This is the middle of an aspirator's vacuum regulator. Bottle air enters at the side, passes a diaphragm valve, then a check valve, and leaves below. Heights are from its lower end.

Below, an M35 x 1.5 nut covering 10.5 mm draws on a flange with an O-ring 26 x 2. A 13 mm check disc closes upward at 8 mm under a 0.2 N spring, and must open by 30 mbar. Its guide posts reach 8.5 mm, and the flange's 26.2 mm collar 2.8 mm.

Above, at 49 mm, a flat plate and an M35 x 1.5 nut covering 9 mm clamp the diaphragm's rim, 30 mm across and 2 mm thick. Its pad hangs at 44.5 mm and must shut 1.5 mm lower, against 14.5 N.

The side fitting, G1/4 x 6.5 mm with O-ring 13 x 1.5, sits at 26 mm, its shoulder 21 mm from the axis.

The line may reach full vacuum, the bottle 600 mbar below the room. Wiped with ethanol; 3,000 a year.

Both valve seats and all three sealed joints are in one PP-GF30 moulding, so nothing between them can leak. The mould splits square to the side port, whose core unscrews, and a slide from each end cores the chambers.

A 3 mm web divides the inside. From it a tube rises to the regulating seat at 43 mm, 1.5 mm below the open pad. The seat's mouth is only 6 mm, so the line has little pull on the pad: 0.4 bar more vacuum than in the bottle gives 28 mm² × 0.04 MPa = 1.1 N, against the spring's 14.5 N.

Under the web a ring of 9.6 mm inside diameter is the check seat. It opens at 0.2 N/72 mm² = 28 mbar.

Recesses 1.6 mm deep at both ends squeeze the 2 mm rubber by 20%. The port's 1.2 mm recess does the same to its 1.5 mm O-ring. The port's boss, about 25 mm across, lies between the two nuts and clears both.

CAD program (CadQuery, mm):

```python
"""Valve body."""

import cadquery as cq

G14 = (13.16, 1.337)
G14_R = G14[0] / 2
SEAT_D, SEAT_H = 16.8, 1.2                                  # recess of an O-ring 13 x 1.5 under a shoulder
GROOVE_H = 1.6                                              # for rubber 2 thick
M35 = (35, 1.5)
BODY_Z, BODY_H, BODY_D, BODY_BORE, BODY_WEB = 30, 49, 35.6, 27, 9
OUTLET_Z, OUTLET_X, BOSS_D = 26, 21, 25.5
DIAPHRAGM_D = 30
PAD_H = 4.5
VALVE_LIFT = 1.5
DISC_T = 2
DISC_Z = 36


def turned(*points):
    """Revolves the outline (radius, height) about Z."""
    return cq.Workplane("XZ").polyline(points).close().revolve(360, (0, 0, 0), (0, 1, 0))


SEAT_Z = BODY_H - PAD_H - VALVE_LIFT

thread, waist, check = M35[0] / 2, BODY_D / 2, DISC_Z + DISC_T - BODY_Z
body = turned((0, 0), (thread, 0), (thread, 11), (waist - 1, 11), (waist - 1, 12.5), (waist, 12.5), (waist, 38), (waist - 1, 38), (waist - 1, 39.5),
              (thread, 39.5), (thread, BODY_H), (0, BODY_H))
for i in range(-2, 3):
    body = body.cut(cq.Solid.makeTorus(waist + 0.2, 0.6, cq.Vector(0, 0, OUTLET_Z - 0.75 + 4 * i), cq.Vector(0, 0, 1)))

outlet = cq.Location((OUTLET_X, 0, OUTLET_Z), (0, 1, 0), -90)
boss = turned((0, 0), (BOSS_D / 2 - 0.3, 0), (BOSS_D / 2, 14), (0, 14))
relief = turned((9.6, 0), (11.2, 0), (11.1, 3), (9.7, 3))   # cores the boss
body = body.union(boss.val().moved(outlet)).cut(relief.val().moved(outlet))

bore = BODY_BORE / 2                                # inside: check seat below the web, regulating seat above
body = body.cut(turned(
    (0, 0), (15.5, 0), (15.5, GROOVE_H), (bore, GROOVE_H), (bore - 0.15, BODY_WEB), (6.2, BODY_WEB), (5.6, check), (4.8, check), (4.2, BODY_WEB), (2.9, BODY_WEB + 1),
    (2.5, SEAT_Z - 1), (3, SEAT_Z), (4, SEAT_Z), (4.7, SEAT_Z - 1), (5.2, BODY_WEB + 3), (bore - 0.35, BODY_WEB + 3), (bore, BODY_H - GROOVE_H),
    (DIAPHRAGM_D / 2 + 0.4, BODY_H - GROOVE_H), (DIAPHRAGM_D / 2 + 0.4, BODY_H), (0, BODY_H)))

port = cq.Workplane(cq.Plane(origin=(OUTLET_X, 0, OUTLET_Z), xDir=(0, 0, 1), normal=(-1, 0, 0)))
body = body.cut(port.circle(SEAT_D / 2).extrude(SEAT_H))
body = body.cut(port.circle(G14_R).extrude(11))

result = body
```
